The spring of a battery clamp drives two handles apart, and so its jaws together, round a 4.9 mm pivot pin. It must give at least 2.1 N·m with the clamp 20° open and at most 3.2 N·m at 26°, and stand opening to 38°, where the hand allows 6 N·m. Each handle is a channel that stands 12° off the clamp's midplane when shut; square to its own axis, its floor lies 23.1 mm from the pivot at 27 mm behind it and 26.1 mm at 82 mm. Between the coated side walls at the pivot there are 17.4 mm. A cable with a jacket of up to 11.5 mm runs along the lower handle's floor, past the pivot, and needs a free way. Damp air; 200,000 a year.

A torsion coil round the pin leaves the handles free for the cable. It is 3.1 mm hard-drawn wire, formed on a CNC machine, stress-relieved, zinc-plated and baked straight afterwards, or hydrogen from the plating could crack it. With 4.35 turns at 20 mm mean diameter it is 17 mm long, which fits between the walls.

Counting the legs as 0.69 of a turn, its rate is 51.5 N·mm per degree. Fitted 28° wound up, it gives 2.5 N·m at 20°, 2.8 at 26° and 3.4 at 38°. The last means 32 × 3400 / (π × 3.1³) = 1160 MPa, near the wire's limit of about 1290, so set has to be tested for.

The lower leg bears 48.5 mm behind the pivot, the upper one at 75 mm. The shorter leg presses harder and lifts the coil against the pin, off the cable. Its end rises and turns across the channel as a bridge over the cable. Opening winds the coil tighter, but its 16.9 mm bore stays far too wide to grip the pin.

The model, in CadQuery:

```python
"""Spring, drawn as fitted in the shut clamp; it is formed with its legs 28 degrees wider apart.

The origin is the middle of the coil, 6 mm from the pivot towards the upper handle.
+x runs back along the clamp's midplane and +z points to the upper handle.
"""

from itertools import pairwise
from math import asin, atan2, cos, degrees, pi, radians, sin, tan
import cadquery as cq

SHEET = 0.9  # the steel under the coat
SEAT_X, SEAT_Z, SEAT_ANGLE = -38.5, -20.5, 7  # hole in the flat that carries the jaw
WAVE_X, WAVE_PITCH, WAVE_DEPTH, WAVES = 28, 14, 0.5, 3  # finger hollows
GRIP_X = 75  # where the hand bears
STEP = WAVE_PITCH / 4
SHUT = 12  # each lever against the plane of the bite
BACK = [*((x, SEAT_Z + (x - SEAT_X) * tan(radians(SEAT_ANGLE))) for x in (-70, -26)), (-10, -19.3), (12, -21), (27, -24), (82, -27)]
PIVOT_D = 4.9
WIRE, WIRE_CHAMFER = 3.1, 0.3
WIRE_R = 1.5 * WIRE
COIL_D, COIL_PITCH, TURNS = 20, 3.2, 4  # mean diameter and whole turns
COIL_SHIFT, COIL_LIFT = (COIL_D - WIRE - PIVOT_D) / 2, 85  # the shorter lower leg lifts the coil against the rivet, off the cable
LOWER_HEEL, BOW, BOW_R = 48.5, 8, 180  # where the lower leg bears on its handle, and the degrees and radius of its bow
RISER, LEAN, BRIDGE = 13.5, 15, 9  # its hook, corner to corner, reaches over and past a cable of up to 11.5 across
UPPER_HEEL, KINK, TOE, TOE_ANGLE = GRIP_X, 20, 7, 25  # the upper leg kinks to the middle of its handle, bears under the hand and has a turned end


def eased(table, x):
    """The size at x on the broken line through table, with its corners eased."""
    def size(at):
        return table[0][1] + sum((q - p) * min(max((at - a) / (b - a), 0), 1) for (a, p), (b, q) in pairwise(table))
    return (size(x - STEP) + 4 * size(x) + size(x + STEP)) / 6


def back(x):
    """The height of a lever's back at x, finger hollows included."""
    wave = min(max((x - WAVE_X) / WAVE_PITCH, 0), WAVES)
    return eased(BACK, x) + WAVE_DEPTH * sin(pi * wave) ** 2


def turned(x, z, angle):
    """The vector (x, 0, z) turned about the Y axis."""
    a = radians(angle)
    return cq.Vector(x * cos(a) + z * sin(a), 0, z * cos(a) - x * sin(a))


def leg(heel_x, side, bow=0, lean=0):
    """Angle at the coil and length of a leg, up to the bend that lies on a handle's floor (side 1 below, -1 above)."""
    heel_r, half = WIRE_R * cos(radians(lean)), radians(bow / 2)
    heel = turned(heel_x, back(heel_x) + SHEET + WIRE / 2 + heel_r, SHUT)
    heel = heel - turned(COIL_SHIFT, 0, -side * COIL_LIFT)
    skew = asin((COIL_D / 2 - heel_r) * cos(half) / heel.Length)
    return degrees(atan2(-heel.z, heel.x) - skew + half), (heel.Length * cos(skew) + (COIL_D / 2 + heel_r) * sin(half)) / cos(half)


LOWER_ANGLE, LOWER_LEG = leg(LOWER_HEEL, 1, BOW, LEAN)
UPPER_ANGLE, UPPER_LEG = leg(UPPER_HEEL, -1)
WRAP = 360 * TURNS + 180 - LOWER_ANGLE - UPPER_ANGLE  # squeezing the handles winds it tighter
COIL_L = COIL_PITCH * WRAP / 360


def rounded(points, radii):
    """The edges of a polyline with its inner corners rounded."""
    edges, start = [], points[0]
    for before, corner, after, radius in zip(points, points[1:], points[2:], radii):
        into, out = (corner - before).normalized(), (after - corner).normalized()
        reach = radius * tan(into.getAngle(out) / 2)
        arc_start, arc_end = corner - into * reach, corner + out * reach
        edges.append(cq.Edge.makeLine(start, arc_start))
        edges.append(cq.Edge.makeTangentArc(arc_start, into, arc_end))
        start = arc_end
    return [*edges, cq.Edge.makeLine(start, points[-1])]


def spring_path():
    """The wire's centre line, from the end of the hook to the end of the upper leg."""
    origin, x_axis, y_axis = (0, 0, 0), (1, 0, 0), (0, 1, 0)
    coil_end = cq.Location((0, COIL_L / 2, -COIL_D / 2))
    lower_place = cq.Location(origin, y_axis, LOWER_ANGLE) * coil_end
    lower = cq.Plane(lower_place)
    bowed = cq.Plane(lower_place * cq.Location((LOWER_LEG / 2, 0, 0)) * cq.Location(origin, y_axis, -BOW))
    heel = cq.Vector(LOWER_LEG / 2 + WIRE_R, 0, 0)
    top = heel + cq.Vector(0, -RISER * sin(radians(LEAN)), RISER * cos(radians(LEAN)))
    hook = [bowed.toWorldCoords(p) for p in (top - cq.Vector(0, BRIDGE, 0), top, heel)]
    upper = cq.Plane(cq.Location(origin, x_axis, 180) * cq.Location(origin, y_axis, UPPER_ANGLE) * coil_end)
    kink = cq.Vector(KINK, 0, 0)
    corner = cq.Vector(UPPER_LEG + WIRE_R * tan(radians(TOE_ANGLE / 2)), -COIL_L / 2, 0)
    toe = cq.Plane(corner, corner - kink, (0, 0, 1)).toWorldCoords(turned(TOE, 0, -TOE_ANGLE))
    coil = cq.Wire.makeHelix(COIL_PITCH, COIL_L, COIL_D / 2, lefthand=True)
    coil = coil.moved(cq.Plane((0, COIL_L / 2, 0), lower.zDir * -1, (0, -1, 0)).location)
    return cq.Wire.assembleEdges([
        *rounded([*hook, bowed.origin, lower.origin], [WIRE_R, WIRE_R, BOW_R]),
        *coil.Edges(),
        *rounded([upper.toWorldCoords(p) for p in (cq.Vector(0, 0, 0), kink, corner, toe)], [BOW_R, WIRE_R]),
    ])


path = spring_path()
result = (
    cq.Workplane(cq.Plane(path.startPoint(), (0, 0, 1), path.tangentAt(0)))
    .circle(WIRE / 2)
    .sweep(path, transition="transformed")
    .faces("%PLANE")
    .edges()
    .chamfer(WIRE_CHAMFER)
)
```
